Twenty of these a year close the long side joints between the lift-off hood of a duct-cleaning robot and its floor plate, against fine dust and disinfectant mist. Above is a flat aluminium bar 12 mm wide, below the flat floor; three spacers of 7 mm outside diameter, one at the middle screw and one 112 mm to each side of it, hold the two 2 mm apart when the screws are tight. The joint runs from 126.5 mm ahead of the middle screw to 117 mm astern of it, and the hood is taken off and refitted many times.

The spacers fix the closed gap at 2 mm, so the seal only has to be thicker than that by the right amount. I use 3 mm closed-cell EPDM foam: it is squeezed by a third, which takes up small waves in sheet and floor without bowing the hood between screws. Closed cells don't soak up the disinfectant.

The strip has the bar's full width of 12 mm. Round each 7 mm spacer hole, that leaves 2.5 mm of foam on either side, so the seal isn't broken at the screws. One face is self-adhesive and sticks to the bar; the strip then lifts off with the hood and can't be put back crooked. It is laser-cut from sheet, outline and holes together, which needs no die.

The part in CadQuery (millimetres):

```python
"""Hood gasket."""

import cadquery as cq

SHEET = 1.5  # the hood's thickness
BAR = 12  # width of the hood's bar, and of this strip
STERN_Y = 122
NUT_PITCH = 112
NUT_Y = -1
GASKET_T = 3
HOOD_SPACER = (4.3, 7)
DAM_T = 6
HOOD_FRONT = -135
HOOD_BAR_ENDS = HOOD_FRONT + SHEET + DAM_T - NUT_Y, STERN_Y - 6 - NUT_Y  # front and rear end, from the middle screw; -y is ahead

front, rear = HOOD_BAR_ENDS

gasket = (
    cq.Workplane("XY")
    .moveTo(0, (front + rear) / 2)
    .rect(BAR, rear - front)
    .extrude(GASKET_T)
    .faces(">Z")
    .workplane(origin=(0, 0, 0))
    .rarray(1, NUT_PITCH, 1, 3)
    .hole(HOOD_SPACER[1])
)

result = gasket
```
